When a stacker's carriage lead goes slack, it can jump out of its pulley. I want one piece that stops this and also keeps the pulley on its journal. We build 300 trucks a year.

Datum: the end face of the fixed journal, on its axis. The journal is 20 across, with two M4 threads in its end, 5.5 above and 5.5 below the axis. A loose washer, 37 across and 3 thick, lies just inside the end face, and behind it the pulley, of radius 41. Its groove lies 8.5 to 16.5 in from the datum face and holds a lead 7 thick.

The lead runs over the top and down at front and back. The groove needs closing at the top and at the back. The pulley must turn freely, and the whole assembly rides up and down indoors. The side loads are only a lead's.

Both jobs can be done by one bent sheet: 2 mm DC01, laser-cut, edge-rounded, two bends, zinc-plated.

The flat is an L with arms 24 wide, screwed to the journal's end. It overlaps the 20 journal all round and so traps the washer and the pulley. Two M4 screws, 11 apart, stop it from turning out of place.

Each arm ends in a tab bent inward over the rim, one above and one behind. The tabs' inner faces lie at radius 43. That leaves 2 to the turning rim, far too little for a 7 lead to escape. They reach 20 in from the datum face, 3.5 past the groove's far edge, so the groove is covered across its whole width.

The bends' inside radius is 2, equal to the thickness. The tab corners have radius 4, so that nothing catches on them. They start only 16 in, though, and a slack lead stays 8.5 to 16.5 in, so it rubs across the tabs' side edges, which run inward from the bends. Sharp edges there would cut into it. The blank is therefore rounded by 0.5 all round on its inner side, before it is bent and plated.

CAD program (build123d, mm):

```python
"""Lead keeper. Holds the pulley on its journal. Its tabs shut the groove above and behind, so a slack lead stays in it.
The origin is the middle of the journal's end face; x points back, y up on the truck, and z out of the journal."""

import math
from build123d import *

SIDES = (-1, 1)
UP = (0, 0, 1)
CLEAR = {3: 3.4, 4: 4.5, 5: 5.5, 6: 6.6, 8: 9, 10: 11, 12: 13.5}  # ISO 273 medium
PULLEY_D = 82
KEEPER_T = 2
KEEPER_W = 24
KEEPER_GAP = 2
KEEPER_TAB = 18
KEEPER_SCREWS = 11
KEEPER_EDGE = 0.5  # rounds the inner side's edges, which a slack lead rubs across


def rods(d, points, way, length, mode=Mode.ADD):
    add([Solid.make_cylinder(d / 2, length, Plane(p, z_dir=way)) for p in points], mode=mode)


def holes(d, points, way, depth):
    rods(d, points, way, depth, Mode.SUBTRACT)


def outline(corners):
    """A flat shape through corners (u, v) or (u, v, radius)."""
    with BuildSketch() as shape:
        with BuildLine():
            Polyline(*[c[:2] for c in corners], close=True)
        make_face()
        for c in corners:
            if len(c) > 2:
                fillet(shape.vertices().sort_by_distance((*c[:2], 0))[0], c[2])
    return shape.sketch


def slab(plane, corners, t, mode=Mode.ADD):
    extrude(plane * outline(corners), t, dir=plane.z_dir, mode=mode)


def fold(plane, a, b, t, r, angle):
    """Bends sheet along its edge a to b (the sheet lies to the left); returns the flange's plane, with x from b to a."""
    p, q, n = plane.from_local_coords(a), plane.from_local_coords(b), plane.z_dir
    along = (q - p).normalized()
    axis = Axis(p + n * (t + r), -along) if angle > 0 else Axis(p - n * r, along)
    revolve(Face(Wire.make_polygon([p, q, q + n * t, p + n * t])), axis, abs(angle))
    turn = Axis((0, 0, 0), axis.direction)
    return Plane(axis.position + (q - axis.position).rotate(turn, abs(angle)), -along, n.rotate(turn, abs(angle)))


def flange(plane, a, b, t, r, angle, length, corner=0):
    """A bend and its plain flange, with that much flat."""
    w = math.dist(a, b)
    ends = [(w, length, corner), (0, length, corner)] if corner else [(w, length), (0, length)]
    slab(fold(plane, a, b, t, r, angle), [(0, 0), (w, 0), *ends], t)


half, arm = KEEPER_W / 2, PULLEY_D / 2 + KEEPER_GAP - KEEPER_T
with BuildPart() as keeper:
    slab(Plane.XY, [(-half, -half, half), (arm, -half), (arm, half), (half, half, 6), (half, arm), (-half, arm)], KEEPER_T)
    for a, b in (((arm, -half), (arm, half)), ((half, arm), (-half, arm))):
        flange(Plane.XY, a, b, KEEPER_T, KEEPER_T, -90, KEEPER_TAB, 4)
    holes(CLEAR[4], [(0, s * KEEPER_SCREWS / 2, 0) for s in SIDES], UP, KEEPER_T)
    inner = PULLEY_D / 2 + KEEPER_GAP
    # From the tabs' side edges the rounding runs on round the whole inner side
    fillet(keeper.edges().filter_by(Axis.Z).filter_by(lambda e: abs(max(e.center().X, e.center().Y) - inner) < 0.01), KEEPER_EDGE)

result = keeper.part
```
